A 14 mm mains cord enters a rack unit, and a bought two-piece clamp grips its sheath. This part ties the clamp to the floor. The cord may be pulled or pushed with 100 N along its axis and may move 2 mm at most.

Coordinates from the unit's front lower left corner, x right, y back, z up, in mm:
- Cord axis: x=29, z=44, running in y.
- Clamp: centred at y=40, 14 long in y, 34 high. Its left face is at x=19. Two M4 screws come through it from the right at z=32 and 56 and need threads; their tips reach x=14.8.
- Floor: top face at z=1.2, with M3 studs standing 10.8 high at (29,23) and (29,57).
- Free space: x=14 to 49, y=12 to 70, up to z=85. Left of it, the end wall's flange lies on the floor.

Dry indoor air. One per unit, 4,000 a year.

The load acts 43 mm above the floor, so what matters is which way the sheet stands. I put the upright parallel to the cord. The 100 N then runs in the plane of the sheet, and the bending stress at the fold is only 100 × 40.8 / (2 × 48² / 6) = 5 MPa. The cord runs 11 mm beside the sheet, which adds a twist of 100 × 11 / (48 × 2² / 3) = 17 MPa. Across the cord, the same sheet would bend like a leaf spring.

It is galvanised steel, 2 mm, punched and folded once. The upright's face is at x = 19, against the clamp, and reaches z = 63, just above it. The foot runs 22 mm under the cord to both studs, with 3.6 mm holes.

A length of 48 mm along the cord gives the foot a long base against tipping. The farther stud then sees about 100 N.

Two collars, drawn away from the clamp, give the M4 screws 3.3 mm of thread and need no nuts. The bracket itself hardly moves. The thin floor under it may, so the 2 mm limit has to be tested in the unit.

The part in CadQuery (millimetres):

```python
"""Cord bracket."""

import cadquery as cq

HEIGHT = 88
T = 1.2
MID = HEIGHT / 2
COLLAR = {3: 1.1, 4: 1.3}  # height of a tapped collar, by thread
GLAND_AT = (29, MID)
CLAMP_Y = 40
CLAMP_SIZE = (34, 14, 10)
CLAMP_SCREWS = (-12, 12)
BRACKET_T, BRACKET_R, BRACKET_W, BRACKET_FOOT, BRACKET_TOP, BRACKET_HOLE = 2, 2, 48, 22, 63, 3.6
BRACKET_X = GLAND_AT[0] - CLAMP_SIZE[2] - BRACKET_T
BRACKET_POSTS = [(GLAND_AT[0], CLAMP_Y + y) for y in (-17, 17)]

outer_r = BRACKET_R + BRACKET_T

bracket = (
    cq.Workplane("XZ", origin=(0, CLAMP_Y, 0))
    .moveTo(BRACKET_X, BRACKET_TOP)
    .lineTo(BRACKET_X, T + outer_r)
    .tangentArcPoint((outer_r, -outer_r), relative=True)
    .lineTo(BRACKET_X + BRACKET_FOOT, T)
    .lineTo(BRACKET_X + BRACKET_FOOT, T + BRACKET_T)
    .lineTo(BRACKET_X + outer_r, T + BRACKET_T)
    .tangentArcPoint((-BRACKET_R, BRACKET_R), relative=True)
    .lineTo(BRACKET_X + BRACKET_T, BRACKET_TOP)
    .close()
    .extrude(BRACKET_W / 2, both=True)
)

posts = (
    cq.Workplane("XY", origin=(0, 0, T + BRACKET_T))
    .pushPoints(BRACKET_POSTS)
    .circle(BRACKET_HOLE / 2)
    .extrude(-BRACKET_T)
)
bracket = bracket.cut(posts)

# Drawn from the sheet and tapped; it stands on the sheet's face.
thread = 4
screws = [(CLAMP_Y, MID + z) for z in CLAMP_SCREWS]
collars = (
    cq.Workplane("YZ", origin=(BRACKET_X, 0, 0))
    .pushPoints(screws)
    .circle((thread + BRACKET_T) / 2)
    .circle(thread / 2)
    .extrude(-COLLAR[thread])
)
thread_holes = (
    cq.Workplane("YZ", origin=(BRACKET_X, 0, 0))
    .pushPoints(screws)
    .circle(thread / 2)
    .extrude(BRACKET_T)
)

result = bracket.union(collars).cut(thread_holes, clean=False)
```
